- The end cap of an outrunner's rotor: it joins magnet ring, shaft and propeller.
- Datum: the plane where the steel ring stands on the cap; heights go up into the motor.
- Steel ring: 17 mm outside, 15.3 mm bore, glued on and centred by the cap.
- Magnets: twelve, 25° each, between 13.4 and 15.3 mm diameter. They start at height 0.8 and must be evenly spaced.
- Bearing: the cap pushes on its inner ring, 2.0 to 3.1 mm in diameter, at height 1.4.
- Shaft: 2.02 mm, pressed in from above, and 1.86 mm over the last 0.5 mm before its shoulder. Its shoulder must stop at height -1.4, and a 1.5 mm spigot goes on through.
- Propeller: on the far side, two M2 screws 5 mm apart.
- Loads: 2.2 N lift, 15.6 mN m, 52,000 rpm. The windings need cooling air.
- 40,000 a year.

At 52,000 rpm, concentricity comes first. The ring's spigot and the shaft's bore are therefore turned in one holding, from 6061 bar, which is light and takes a clean thread.

The spigot is 15.26 mm, leaving 0.02 mm all round for glue. Its rim stops at height 0.8 and seats the magnets. Twelve teeth, 0.55 mm wide, stand up from it into the 5° gaps and space them without a jig.

A 2.9 mm nose reaches height 1.4 and touches only the bearing's inner ring, so lift has a direct path. A 0.5 mm floor with a 1.55 mm hole stops the shaft's shoulder.

The plate is 1.1 mm thick. A 9 mm seat adds 0.8 mm under the propeller, which gives the M2 threads 1.9 mm of length. Torque puts only 15.6 / 5 = 3.1 N on each screw.

Six 2.2 mm windows between seat and rim let air through. Six small notches are cut in the edge. The cap is anodised last.

The model, in CadQuery:

```python
"""Bell cap. z = 0 where the flux ring stands on it. Its rim centres the ring and spaces the magnets, its nose bears on the lower bearing's inner ring, and its seat takes the propeller."""

from math import cos, radians, sin
import cadquery as cq

M2 = 2
TUBE_END = 9
BELL_D, FLUX_RING_DEPTH, FLUX_RING_H = 17, 4.7, 5.7
FLUX_RING_BORE = 15.3  # its wall carries half of a pole's flux under the steel's knee
MAGNETS = 12
CAP_DEPTH, CAP_T, CAP_RIM_H, CAP_RIM_BORE = FLUX_RING_DEPTH + FLUX_RING_H, 1.1, 0.8, 13.8
CAP_NOSE_D, CAP_BORE, CAP_BEVEL, CAP_SEAT_D, CAP_SEAT_H = 2.9, 2, 0.7, 9, 0.8
CAP_TOOTH_W = 0.55  # between the magnets
CAP_FLOOR_T, CAP_PILOT_D, CAP_PILOT_L, CAP_EXIT_D = 0.5, 1.9, 0.5, 1.55  # the shaft's shoulder stops on this floor
T_MOUNT, T_MOUNT_ANGLE = 5, 45  # standard propeller face (T-mount): two M2, 5 apart, beside a 1.5 spigot
CAP_SPIGOT_D, CAP_NOSE_H = FLUX_RING_BORE - 0.04, CAP_DEPTH - TUBE_END
CAP_WINDOWS, CAP_WINDOW_D, CAP_WINDOW_PCD, CAP_NOTCH_D = 6, 2.2, 11.4, 1.5


def polar(radius, degrees):
    return radius * cos(radians(degrees)), radius * sin(radians(degrees))


def revolved(points):
    """A half section (radius, z), revolved about z."""
    return cq.Workplane("XZ").polyline(points).close().revolve(360, (0, 0, 0), (0, 1, 0))


PROP_HOLES = [polar(T_MOUNT / 2, T_MOUNT_ANGLE + turn) for turn in (0, 180)]
CAP_WINDOWS_AT = [polar(CAP_WINDOW_PCD / 2, k * 360 / CAP_WINDOWS) for k in range(CAP_WINDOWS)]
CAP_TEETH = [(k + 0.5) * 360 / MAGNETS for k in range(MAGNETS)]
CAP_NOTCHES = [polar(BELL_D / 2, (k + 0.5) * 360 / CAP_WINDOWS) for k in range(CAP_WINDOWS)]

bore, rim, nose, seat = CAP_BORE / 2, CAP_SPIGOT_D / 2, CAP_NOSE_D / 2, -CAP_T - CAP_SEAT_H
floor, top = seat + CAP_FLOOR_T, CAP_NOSE_H
cap = revolved([(CAP_EXIT_D / 2, seat), (CAP_SEAT_D / 2, seat), (CAP_SEAT_D / 2, -CAP_T), (BELL_D / 2 - CAP_BEVEL, -CAP_T), (BELL_D / 2, CAP_BEVEL - CAP_T), (BELL_D / 2, 0),
                (rim, 0), (rim, top - 0.15), (rim - 0.15, top), (CAP_RIM_BORE / 2, top), (CAP_RIM_BORE / 2, 0), (nose, 0), (nose, top), (bore + 0.1, top), (bore, top - 0.1),
                (bore, floor + CAP_PILOT_L), (CAP_PILOT_D / 2, floor + CAP_PILOT_L), (CAP_PILOT_D / 2, floor), (CAP_EXIT_D / 2, floor)])

rim_top = cq.Workplane("XY", origin=(0, 0, CAP_RIM_H))
teeth = rim_top.polarArray(rim, CAP_TEETH[0], 360, MAGNETS).rect(4, CAP_TOOTH_W).extrude(top)
gaps = cq.Workplane("XY", origin=(0, 0, CAP_RIM_H)).circle(BELL_D / 2).circle(CAP_NOSE_D).extrude(top).cut(teeth)
cap = cap.cut(gaps)

for places, d in ((CAP_WINDOWS_AT, CAP_WINDOW_D), (CAP_NOTCHES, CAP_NOTCH_D), (PROP_HOLES, M2)):
    cap = cap.copyWorkplane(cq.Workplane("XY", origin=(0, 0, top))).pushPoints(places).hole(d)

result = cap
```
